A planting arm is a small aluminium housing full of grease with a cam and lever inside, and it needs a lid. There are twelve arms on each machine, 12,000 a year. Six are left-hand and six right-hand, with the same outline but open to opposite sides. With the arm's axis as datum, x toward the claw, the opening's inner edge runs through (-24, 38.5), (-24, 18), (-14, -18), (28, -18), (42, 21) and (42, 38.5), with rounded corners. The wall round it is 3.3 thick at the mould's parting line, and its draft leaves 2.7 at the flat rim. Three M4 threads in bosses that taper from 10 mm to 9.4 at the rim lie at (8, -23), (43, 8) and (0, 43.5). The arm circles at 84 mm radius and up to 350 rpm, and dips toward mud and water at each turn. The lid keeps grease in and grit out. It carries nothing, but is taken off for service.

At 12,000 a year a flat lid should be a single press stroke. I blank it from 1.5 mm DC01 sheet and zinc it against the mud. A cast lid would need machining to seat flat.

The outline follows the opening, grown by 2.2 mm. It covers most of the 2.7 mm rim and stays 0.5 mm inside the outer edge. Grown by 2.5 mm it would stay only 0.2 mm inside, less than the 0.25 mm that the lid can shift on its screws. Three round ears of 8.5 mm sit on the bosses, with 4.5 mm holes for M4, which leaves 2 mm of steel round each hole. Ears of 10 mm would stand 0.3 mm proud of the bosses all round, where they can catch straw. So there is at least 0.4 mm all round for shift and casting scatter.

There are no bends or beads, so the same blank fits whichever face is turned outward. Three screws on so small a rim hold it down on a film of liquid sealant. The steel is stiff enough to span between them.

CAD program (build123d, mm):

```python
"""Arm cover."""

from build123d import *

UP = (0, 0, 1)
CUT = Mode.SUBTRACT
CLEAR = {3: 3.4, 4: 4.5, 5: 5.5, 6: 6.6, 8: 9, 10: 11, 12: 13.5, 16: 17.5}
SPRING_SEAT = -24
ARM_FRONT = 42
ARM_ROOM = [(SPRING_SEAT, 38.5, 3), (SPRING_SEAT, 18, 10), (-14, -18, 14), (28, -18, 8), (ARM_FRONT, 21, 5), (ARM_FRONT, 38.5, 1.5)]
ARM_LUGS = [(8, -23), (43, 8), (0, 43.5)]


def outline(corners):
    """A face through corners (x, y) or (x, y, radius)."""
    face = Face(Wire.make_polygon([p[:2] for p in corners]))
    for x, y, radius in (p for p in corners if len(p) == 3 and p[2]):
        face = face.fillet_2d(radius, [face.vertices().sort_by_distance((x, y, 0))[0]])
    return face if face.normal_at().Z > 0 else -face


def disc(d, at=(0, 0)):
    return Face(Wire.make_circle(d / 2, Plane((*at, 0))))


def prism(face, start, end, plane=Plane.XY, taper=0):
    """The face extruded along the plane's normal; with taper it narrows toward its end."""
    base = (face if end > start else -face).moved(Pos(0, 0, start))
    solid = Solid.extrude(base, (0, 0, end - start))
    if taper:
        walls = [f for f in solid.faces() if abs(f.normal_at().Z) < 0.5]
        solid = solid.draft(walls, Plane((0, 0, start), z_dir=(0, 0, end - start)), taper)
    return solid.moved(plane.location)


def pad(faces, start, end, plane=Plane.XY, taper=0, mode=Mode.ADD):
    add([prism(f, start, end, plane, taper) for f in (faces if isinstance(faces, list) else [faces])], mode=mode)


def holes(points, way, d, depth):
    add([Solid.make_cylinder(d / 2, depth, Plane(p, z_dir=way)) for p in points], mode=CUT)


def plate(face, thickness, *bores):
    """A flat piece on z = 0; bores are (diameter, centres)."""
    pad(face, 0, thickness)
    for d, centres in bores:
        holes([(*c[:2], 0) for c in centres], UP, d, thickness)


with BuildPart() as p:
    rim = Face(outline(ARM_ROOM).outer_wire().offset_2d(2.2))  # rim and ears stay 0.4 inside the casting's edge
    plate(rim + [disc(8.5, c) for c in ARM_LUGS], 1.5, (CLEAR[4], ARM_LUGS))

result = p.part
```
